An underwater crawler's camera turret turns on this shaft, 90° each way, and three cables of up to 3 mm pass up through it, inside flanged plastic bushes of 10 × 11 mm pressed into both ends. Heights count down from the turret's underside. The turret has an 18 mm hole, 6 mm deep, four M3 threads on a 37 mm circle and an O-ring of 27 mm outside diameter.

The fixed spine's top is at 4 mm, with a 5 mm stop pin standing 26 mm off the axis. A lip seal for a 24 mm shaft fills 4 to 11 mm. Bearings of 20 × 32 × 7 mm start at 11.3 and 50.5 mm. Between them a worm wheel, bore 20 mm, key 4 mm, fills 18.3 to 36.5 mm, and a sensor rotor at 45 to 50 mm needs a flat 0.8 mm deep, facing the arm. The arm tilts the shaft with up to 10 N m, and the wheel turns it with 8.2 N m. Borated water reaches the seal; 20 a year.

Water stands at the seal's lip, so the shaft is 316 stainless, turned from bar with seal track and bearing seats in one chucking, which keeps them concentric.

An 11 mm bore passes the cables. At the upper bearing the 20 mm tube sees 10,000 / 713 = 14 MPa in bending. Under the keyway, 2.5 mm deep, 2 mm of wall remains.

The flange is 46 mm across, which just clears the stop pin at 23.5 mm, and 3 mm thick, leaving 1 mm over the spine. Its screws are countersunk from below to keep that gap free. A spigot centres it in the turret.

A cone from 22 to 24 mm opens the seal's lip during assembly. Below the upper bearing the shaft is 0.02 mm smaller, so wheel and lower bearing slide on, and a circlip groove under the wheel holds the stack. The sensor's flat runs on through the lower bearing, on the side that the arm's weight lifts off the ring.

CAD program (FreeCAD, mm):

```python
"""Pan shaft. z runs up from the floor under the wheels, with the turret's underside at z = 125; the arm points toward -x."""

import math
import FreeCAD as App
import Part
from FreeCAD import Vector

CLEAR = {2: 2.2, 2.5: 2.9, 3: 3.4}
SINK = 2.24  # ISO 10642 head, times d
LEAD_IN = 0.3
B6804 = (20, 32, 7, 23.8)
SEAL_24 = (24, 35, 7)
SEAL_SEAT, SEAL_CONE = 7.3, (2, 3)  # depth of a seal's bore; entry cone on a shaft: step in diameter, length
SLIP = 0.02
SPIGOT_PLAY = 0.03
DECK_Z = 75
KEY_4 = (4, 10, 2.5, 1.8)
CLIP_20 = (19, 1.2, 2.6, 4)
WORM_WHEEL_W = 9
POT_20 = (20, 36, 5)
POT_FLAT = 0.8
SPINE_TOP = 121
PAN_MESH_Z = 93
PAN_FLANGE_D = 46
PAN_FLANGE_T = 3
PAN_PCD = 37
PAN_BORE = 11
PAN_PILOT = 18
PAN_END = 67
PAN_BEARINGS = (SPINE_TOP - SEAL_SEAT - B6804[2], DECK_Z - 0.5 - B6804[2])
PAN_FLAT_TOP = DECK_Z + POT_20[2] + 1  # the pot's flat lies on the side that the arm's weight lifts off the lower bearing
PAN_WHEEL_Z = PAN_MESH_Z - WORM_WHEEL_W / 2
PAN_KEY_Z = 97
BOX_Z = 125
PAN_TOP = BOX_Z + 4
ORIGIN, AXIS_Z = Vector(0, 0, 0), Vector(0, 0, 1)


def polar(r, angle):
    return r * math.cos(math.radians(angle)), r * math.sin(math.radians(angle))


def bolt_circle(pcd, count, start=45):
    return [polar(pcd / 2, start + k * 360 / count) for k in range(count)]


PAN_SCREWS = bolt_circle(PAN_PCD, 4)


def countersink(d, depth, p):
    """The cutter for a countersunk hole that goes up from its head at p."""
    hole = Part.makeCylinder(CLEAR[d] / 2, depth, p)
    return hole.fuse(Part.makeCone(SINK * d / 2, 0, SINK * d / 2, p))


def outline(*corners):
    """Half section of a turned piece. A corner is (diameter, z) or (diameter, z, chamfer)."""
    points, out = [Vector(c[0] / 2, 0, c[1]) for c in corners], []
    for k, (p, c) in enumerate(zip(points, corners)):
        near = (points[k - 1], points[(k + 1) % len(points)])
        out += [p + (q - p).normalize() * c[2] for q in near] if len(c) > 2 else [p]
    return Part.Face(Part.makePolygon(out + [out[0]]))


def shaft_flat(d, turn, z0, z1):
    """The cutter for the flat that clocks a pot's rotor."""
    box = Part.makeBox(d, d, z1 - z0, Vector(d / 2 - POT_FLAT, -d / 2, z0))
    return box.rotated(ORIGIN, AXIS_Z, turn)


def shaft_keyway(d, key, z):
    """The cutter for a closed keyway on the +x side."""
    x, r, h = d / 2 - key[2], key[0] / 2, (key[1] - key[0]) / 2
    a, b = Vector(x, r, z - h), Vector(x, r, z + h)
    c, e = Vector(x, -r, z + h), Vector(x, -r, z - h)
    slot = Part.Wire([
        Part.LineSegment(a, b).toShape(),
        Part.Arc(b, Vector(x, 0, z + h + r), c).toShape(),
        Part.LineSegment(c, e).toShape(),
        Part.Arc(e, Vector(x, 0, z - h - r), a).toShape(),
    ])
    return Part.Face(slot).extrude(Vector(key[0], 0, 0))


def clip_groove(d, clip, z):
    """Corners of a DIN 471 groove whose ring bears at z, from below."""
    return [(d, z - clip[1] - 0.1), (clip[0], z - clip[1] - 0.1), (clip[0], z), (d, z)]


def seal_entry(d, z, length=SEAL_CONE[1]):
    """Corners of the cone that opens a seal's lip onto a track of d, from below."""
    return [(d - SEAL_CONE[0], z), (d, z + length)]


d, flange, shoulder = B6804[0], BOX_Z - PAN_FLANGE_T, PAN_BEARINGS[0] + B6804[2]
profile = outline((PAN_BORE, PAN_END, 0.5), (d - SLIP, PAN_END, 0.5), *clip_groove(d - SLIP, CLIP_20, PAN_WHEEL_Z), (d - SLIP, PAN_BEARINGS[0] - 0.5), (d, PAN_BEARINGS[0]),
                  (d, shoulder), *seal_entry(SEAL_24[0], shoulder), (SEAL_24[0], flange), (PAN_FLANGE_D, flange, LEAD_IN), (PAN_FLANGE_D, BOX_Z),
                  (PAN_PILOT - SPIGOT_PLAY, BOX_Z), (PAN_PILOT - SPIGOT_PLAY, PAN_TOP, 0.5), (PAN_BORE, PAN_TOP, 0.5))
shaft = profile.revolve(ORIGIN, AXIS_Z, 360)
shaft = shaft.cut(shaft_keyway(d, KEY_4, PAN_KEY_Z))
shaft = shaft.cut(shaft_flat(d, 180, PAN_END, PAN_FLAT_TOP))
for x, y in PAN_SCREWS:
    shaft = shaft.cut(countersink(3, PAN_FLANGE_T, Vector(x, y, flange)))

result = shaft.removeSplitter()
Part.show(result)
```
